At the tip of each hexacopter arm a part must hold motor and controller on a 40 mm carbon tube; with x outward along the tube and z toward the motor from where the rotor's axis crosses it, the tube ends at x = 26, and the controller's flat cover lies at z = 23 with four M4 screws on a 53 mm square. Leads leave the tube's end through a grommet with a 22 mm flange at x = 30, and are drawn into the arm with their plug on, which is 22.6 mm across its bevelled corners; a lamp closes the outer end at x = 44, with a 39.8 mm spigot and two M2.5 screws at y = ±4.5, z = -29. The rotor pulls 250 N and twists with 10 N m, half the pods hang upside down in rain, the motor must be set upright before it is fixed for good, and 3,000 are needed a year.

A ring round the tube, a flat foot for the cover and a rib for pinch screws form one constant section, so it is extruded in 6063-T6 and sawn to 90 mm. The bore comes undersize and is bored to 40.1 mm, since an extruded bore is too rough a fit for a carbon tube.

Three M4 screws close a 2 mm slit. All lie over the tube, at x = -32, -9 and 14, because a screw beyond its end would only crush the ring. Cross slits at x = -20 and 23 let the two bands over the tube close by themselves.

The long slit opens into the bore only as far as x = 22.6, still over the tube. The outer band, with the leads inside, stays shut against rain either way up. Once the motor is upright, a rivet at x = -7 fixes it; a second hole at x = 10 is spare. The leads pass a 23 mm hole.

CAD program (OpenSCAD, mm):

```openscad
// Pod clamp.

$fn = 96;

TUBE_D = 40;
M4_CLEAR = 4.5;
SLIP = 0.1;
CLAMP_START = -46;
CLAMP_END = 44;
CLAMP_D = 44;
POD_W = 62;
FOOT_TOP = 23;
FOOT_T = 3;
NECK_W = 26;
EAR_W = 16;
EAR_END = -34;
EAR_SLIT = 2;
EAR_BEVEL = 7;
SLIT_SAW_D = 60;
SLIT_SAW_END = [4.5, -44];  // the slit runs out over the tube and leaves the outer band shut against rain
PINCH_X = [-32, -9, 14];  // all three lie over the tube; the outer band only carries the lens
PINCH_Z = -28;
BAND_SLITS = [-20, 23];
BAND_SLIT_W = 1.2;
BAND_SLIT_TOP = 6;
RIVET_X = -7;
SPARE_RIVET_X = 10;
RIVET_HOLE = 3.1;
POD_CABLE_X = 30;
POD_CABLE_D = 23;  // room for the cover's grommet, and a way for the arm's plug
MOTOR_BOLT = 26.5;  // half the side of the square of four M4
LENS_SCREW_Y = 4.5;
LENS_SCREW_Z = -29;
LENS_SCREW_DEPTH = 7;
FILLET = 1;
eps = 0.01;

// The extrusion: a ring with a rib for the pinch ears, under a flat foot; the tube's seat is bored.
module clamp_section() {
    difference() {
        offset(r = FILLET) offset(r = -2 * FILLET) offset(delta = FILLET) union() {
            circle(d = CLAMP_D);
            translate([-POD_W / 2, FOOT_TOP - FOOT_T]) square([POD_W, FOOT_T]);
            translate([-NECK_W / 2, FOOT_TOP / 2]) square([NECK_W, FOOT_TOP / 2]);
            translate([-EAR_W / 2, EAR_END]) square([EAR_W, -EAR_END]);
        }
        circle(d = TUBE_D + SLIP);
    }
}

module ear_slit() {
    rotate([90, 0, 0])
        linear_extrude(EAR_SLIT, center = true)
            hull()
                for (x = [SLIT_SAW_END[0] + 2 * CLAMP_START, SLIT_SAW_END[0]])
                    translate([x, SLIT_SAW_END[1]]) circle(d = SLIT_SAW_D);
}

module ear_bevel() {
    rotate([90, 0, 0])
        linear_extrude(2 * EAR_W, center = true)
            polygon([
                [CLAMP_START - eps, EAR_END - eps],
                [CLAMP_START + EAR_BEVEL + eps, EAR_END - eps],
                [CLAMP_START - eps, EAR_END + EAR_BEVEL + eps]
            ]);
}

difference() {
    translate([CLAMP_START, 0, 0])
        rotate([90, 0, 90])
            linear_extrude(CLAMP_END - CLAMP_START) clamp_section();

    ear_slit();
    ear_bevel();

    for (x = BAND_SLITS)
        translate([x - BAND_SLIT_W / 2, -POD_W / 2, BAND_SLIT_TOP - POD_W])
            cube([BAND_SLIT_W, POD_W, POD_W]);

    for (x = PINCH_X)
        translate([x, 0, PINCH_Z]) {
            rotate([90, 0, 0]) cylinder(d = M4_CLEAR, h = EAR_W / 2 + eps);
            rotate([-90, 0, 0]) cylinder(d = 4, h = EAR_W / 2 + eps);  // M4
        }

    for (x = [RIVET_X, SPARE_RIVET_X])
        translate([x, 0, 0]) rotate([90, 0, 0]) cylinder(d = RIVET_HOLE, h = CLAMP_D);

    for (x = [-MOTOR_BOLT, MOTOR_BOLT], y = [-MOTOR_BOLT, MOTOR_BOLT])
        translate([x, y, FOOT_TOP - FOOT_T - 1]) cylinder(d = M4_CLEAR, h = FOOT_T + 2);

    translate([POD_CABLE_X, 0, FOOT_TOP / 2])
        cylinder(d = POD_CABLE_D, h = FOOT_TOP / 2 + eps);

    for (y = [-LENS_SCREW_Y, LENS_SCREW_Y])
        translate([CLAMP_END - LENS_SCREW_DEPTH, y, LENS_SCREW_Z])
            rotate([0, 90, 0]) cylinder(d = 2.5, h = LENS_SCREW_DEPTH + eps);  // M2.5
}
```
